- Closes the underside of a small servo and takes heat from its electronics. 3,000 a year.
- Datum: centre of the seam, y along the body. The case outline is 34 x 15 mm, ends crowned R50, corners R1.
- It locates in the case's room, 13.4 x 32 mm, corners bevelled 3.4 mm and rounded R2.2. A circuit board hangs 1.8 mm above the seam.
- Four M1.6 screws at x ±6.1, y ±15.3; heads 2.4 mm across, 1 mm high.
- Motor: 12 mm across at y -8.9, ending at the seam; its end must not be touched.
- Thermal pad: 8.4 x 7 x 2 mm at y 2.6, to be squeezed to 1.7 mm against transistors 1 mm above the seam.
- Lead grommet at the +y end: it is pressed down onto the seam at the wall. Its inner flange, 6.2 mm wide, spans y 15.1 to 15.9 and dips 0.45 mm below the seam.
- Plate and heads may take 2.5 mm below the seam. Outdoor use, vibration.

The plate must conduct heat and stay thin, so it is milled to 1.4 mm from thicker 6061-T6 strip and anodised.

The pad sets the main depth. The transistors are 1 mm above the seam and the pad should end at 1.7 mm, so its pocket is 0.7 mm deep. The same depth clears the motor's end and the grommet's flange, and leaves a 0.7 mm floor. Walls of 0.8 mm or more keep the pad in place.

A rim 1 mm high locates the plate with 0.02 mm of play per side and stays below the board. It is open beside the motor, since its inner faces are 11.8 mm apart and the motor is 12 mm across. A 7 mm gap lets the grommet through. At the end wall the plate keeps its full height, so it presses the grommet shut.

Corner pockets 0.5 mm deep take half of each screw head and leave 0.9 mm under it. The heads stand 0.5 mm proud: 1.9 mm below the seam in all.

The part in build123d (millimetres):

```python
"""Bottom plate. z = 0 is its outer face; the seam is at z = 1.4, and the rim points up into the case."""

from math import sqrt
from build123d import *

LENGTH, WIDTH = 34, 15
CROWN_R, CORNER_R = 50, 1  # the end walls are crowned
PLATE_H = 1.4
SCREW_CLEAR = 1.7
SCREW_X, SCREW_Y = 6.1, 15.3
NOTCH_X, NOTCH_Y, NOTCH_R = 4.7, 13.8, 1.6  # open corner pockets for the heads
PLATE_NOTCH_H = 0.5
STAGE_1 = (0.3, 8, 42, 0.05)  # gear stages: module, pinion's teeth, wheel's teeth, thinning of the wheel's teeth; here they only set the motor's place
STAGE_4 = (0.4, 16, 32, 0.008)
OUTPUT_Y = 8.2
CENTRE_Y = OUTPUT_Y - STAGE_4[0] * (STAGE_4[1] + STAGE_4[2]) / 2
MOTOR_Y = CENTRE_Y - STAGE_1[0] * (STAGE_1[1] + STAGE_1[2]) / 2
LEAD_IN = 0.3
ROOM_X, ROOM_Y, ROOM_BEVEL, ROOM_R = 6.7, 16, 3.4, 2.2  # the case's room, which the rim enters
LIP_H, LIP_W, LIP_PLAY = 1, 0.8, 0.02  # the locating rim; its inner face is LIP_W from the room's wall
PLATE_CHAMFER = 0.2
FLOOR_T, MOTOR_CLEAR_D = 0.7, 12.4
RIM_MOTOR_GAP = (MOTOR_Y - 2.5, MOTOR_Y + 2.5)
RIM_GAP, FLANGE_POCKET_R = 7, 0.6  # room for the inner flange of the grommet
PAD_PLAY, PAD_WALL = 0.1, 0.8  # the thermal pad lies in a pocket of its own
FET_Y = -5.6
PAD_W = 8.4
PAD_L = 7
PAD_R = 1.5
UP = (Align.CENTER, Align.CENTER, Align.MIN)
CORNERS = [(sx * SCREW_X, sy * SCREW_Y) for sy in (-1, 1) for sx in (-1, 1)]


def crowned(near, far, width=WIDTH, crown=CROWN_R):
    """A plan with straight sides and crowned ends."""
    sag = crown - sqrt(crown**2 - (width / 2) ** 2)
    with BuildSketch() as plan:
        with BuildLine():
            ThreePointArc((-width / 2, near + sag), (0, near), (width / 2, near + sag))
            Line((width / 2, near + sag), (width / 2, far - sag))
            ThreePointArc((width / 2, far - sag), (0, far), (-width / 2, far - sag))
            Line((-width / 2, far - sag), (-width / 2, near + sag))
        make_face()
    return plan.sketch


def case_plan(near=-LENGTH / 2, far=LENGTH / 2):
    with BuildSketch() as plan:
        add(crowned(near, far))
        fillet(plan.vertices(), CORNER_R)
    return plan.sketch


def notch_plan():
    """The four open pockets for the screw heads."""
    size = 4 * NOTCH_R
    with BuildSketch() as plan:
        with GridLocations(2 * NOTCH_X + size, 2 * NOTCH_Y + size, 2, 2):
            RectangleRounded(size, size, NOTCH_R)
    return plan.sketch


def room_plan(inset=0, bevel=ROOM_BEVEL):
    """The room inside the case, bevelled round the screws."""
    with BuildSketch() as plan:
        Rectangle(2 * (ROOM_X - inset), 2 * (ROOM_Y - inset))
        chamfer(plan.vertices(), bevel - inset * (2 - sqrt(2)))
        fillet(plan.vertices(), ROOM_R)
    return plan.sketch


def plate_floor_plan():
    """The bottom plate's three pockets: under the motor, for the thermal pad, and under the lead."""
    with BuildSketch() as plan:
        add(room_plan(LIP_W))
        with Locations((0, OUTPUT_Y + FET_Y)):
            Rectangle(WIDTH, PAD_L + 2 * (PAD_PLAY + PAD_WALL), mode=Mode.SUBTRACT)
            fillet([v for v in plan.vertices() if abs(v.Y - OUTPUT_Y - FET_Y) < PAD_L], PAD_R + PAD_PLAY)
            RectangleRounded(PAD_W + 2 * PAD_PLAY, PAD_L + 2 * PAD_PLAY, PAD_R + PAD_PLAY)
        with Locations((0, MOTOR_Y)):
            Circle(MOTOR_CLEAR_D / 2)
    return plan.sketch


def flange_pocket_plan():
    with BuildSketch() as plan:
        with Locations((0, ROOM_Y)):
            RectangleRounded(RIM_GAP, ROOM_R, FLANGE_POCKET_R, align=(Align.CENTER, Align.MAX))
    return plan.sketch


def spigot(gap):
    with BuildPart() as lip:
        extrude(room_plan(LIP_PLAY), LIP_H)
        chamfer(lip.edges().group_by(Axis.Z)[-1], LEAD_IN)
        extrude(room_plan(LIP_W), LIP_H, mode=Mode.SUBTRACT)
        with Locations((0, sum(gap) / 2)):
            Box(WIDTH, gap[1] - gap[0], LIP_H, align=UP, mode=Mode.SUBTRACT)
    return lip.part


rim = spigot(RIM_MOTOR_GAP)
with BuildPart() as plate:
    extrude(case_plan(), PLATE_H)
    chamfer(plate.edges().group_by(Axis.Z)[0], PLATE_CHAMFER)
    extrude(notch_plan(), PLATE_NOTCH_H, mode=Mode.SUBTRACT)

    # Locating rim, open at the motor and the grommet
    with Locations((0, 0, PLATE_H)):
        add(rim)
    extrude(Pos(Z=FLOOR_T) * plate_floor_plan(), PLATE_H - FLOOR_T, mode=Mode.SUBTRACT)
    with Locations((0, ROOM_Y, PLATE_H)):
        Box(RIM_GAP, 4 * ROOM_R, LIP_H, align=UP, mode=Mode.SUBTRACT)
    extrude(Pos(Z=FLOOR_T) * flange_pocket_plan(), PLATE_H, mode=Mode.SUBTRACT)

    with Locations(*CORNERS):
        Cylinder(SCREW_CLEAR / 2, PLATE_H, align=UP, mode=Mode.SUBTRACT)

result = plate.part
```
